A robot's arm hangs from a shoulder that swings over the top of its torso. This part carries the servo that lifts the arm. Datum: the lift axis; x outward, y up.

- Standard servo, put in from behind: case 40.4 x 20 mm, its middle at x = -10.1. The case rises 7.5 mm above its ears; a 13 mm collar on the axis and a 10 mm gear cover at x = -8 rise 1.6 mm more. M3 ear screws at x = 14.65 and -34.85, y = ±5; they are undone for service.
- The arm's horn turns in front, 12.5 mm from the face on which the ears seat. The heads of its four screws stand 1.4 mm nearer.
- An ABS hub block is bonded behind, from x = -87 to -43 and y = -7 to 13 (its edge at the inner end is rounded by 6 mm, so the bond starts at x = -81), and is located by two 3 mm dowels at (-79, 3) and (-51, 3), half their 10 mm length in each piece.
- The torso's top is at y = -16 and must not be touched.
- Load: 1.1 N m in the part's plane steadily, and 2.6 N m when the servo stalls. One a year.

The servo's height sets the thickness. Case and collar rise 9.1 mm above the ears, and the horn turns at 12.5 mm, so 10 mm plate covers the collar and stays 2.5 mm clear of the horn and 1.1 mm clear of its screw heads. I rout it from ABS, which bonds to the hub.

The case sits in a pocket 8 mm deep, with 0.3 mm play all round. The 2 mm left in front ties the upper and lower edges together, and only a slot for the collar and the gear cover goes through it. The ear screws get heat-set inserts, in holes 6 mm deep.

Along most of the hub the lower edge is at y = -7, level with the block. Further out it steps down to -14, which leaves 3.7 mm under the pocket and 2 mm over the torso. The section at the pocket then takes 1.1 N m at about 1.6 MPa, and the stalled servo's 2.6 N m at about 3.9 MPa. The dowel holes are 6 mm deep, so the dowels never bottom.

CAD program (CadQuery, mm):

```python
"""Left ledge. The front of the shoulder ledge; x runs outward from the lift axis, and y down."""

import cadquery as cq

INSERT_D = 4
LEAD_IN = 0.3  # chamfer at the pocket's mouth
SERVO_L = 40.4
SERVO_W = 20
SERVO_MID = -10.1
SERVO_PLAY = 0.3
EAR_HOLES = [(SERVO_MID + x, y) for x in (-24.75, 24.75) for y in (-5, 5)]  # 49.5 x 10
COLLAR_D = 13
LIFT_X = 193
LIFT_Z = 749
LINK_T = 8
PILOT_DEPTH = 6
LEDGE_T, LEDGE_IN, LEDGE_STEP, LEDGE_OUT, LEDGE_Z = 10, 106, 142, 212, (735, 742, 762)
DOWEL_D = 3
DOWEL_X = (114, 142)
DOWEL_Z = 752


def servo_seat(link, thickness):
    """Cuts a servo's pocket, LINK_T deep, and the holes for its four inserts into the back of the plate; the output lies at the origin."""
    length, width = SERVO_L + 2 * SERVO_PLAY, SERVO_W + 2 * SERVO_PLAY
    pocket = (
        cq.Workplane("XY", origin=(SERVO_MID, 0, thickness - LINK_T))
        .rect(length, width)
        .extrude(LINK_T)
        .edges("|Z")
        .fillet(1.6)
    )
    mouth = cq.selectors.BoxSelector(
        (SERVO_MID - length / 2 - 0.5, -width / 2 - 0.5, thickness - 0.1),
        (SERVO_MID + length / 2 + 0.5, width / 2 + 0.5, thickness + 0.1),
    )
    return (
        link.cut(pocket)
        .edges(mouth)
        .chamfer(LEAD_IN)
        .faces(">Z")
        .workplane(origin=(0, 0, thickness))
        .pushPoints(EAR_HOLES)
        .hole(INSERT_D, PILOT_DEPTH)
    )


low, step, top = (LIFT_Z - z for z in LEDGE_Z)
inner, knee, outer = (x - LIFT_X for x in (LEDGE_IN, LEDGE_STEP, LEDGE_OUT))
ledge = (
    cq.Workplane("XY")
    .polyline([(inner, top), (outer, top), (outer, low), (knee, low), (knee, step), (inner, step)])
    .close()
    .extrude(LEDGE_T)
    .edges(">X and |Z")
    .fillet(4)
    .edges(cq.selectors.NearestToPointSelector((knee, step, LEDGE_T / 2)))
    .fillet(4)
)
ledge = servo_seat(ledge, LEDGE_T)

# the servo's collar and gear cover
collar = cq.Workplane("XY").center(-3.5, 0).slot2D(7 + COLLAR_D + 1, COLLAR_D + 1).extrude(LEDGE_T)

result = (
    ledge.cut(collar)
    .faces(">Z")
    .workplane(origin=(0, 0, LEDGE_T))
    .pushPoints([(x - LIFT_X, LIFT_Z - DOWEL_Z) for x in DOWEL_X])
    .hole(DOWEL_D, PILOT_DEPTH)
)
```
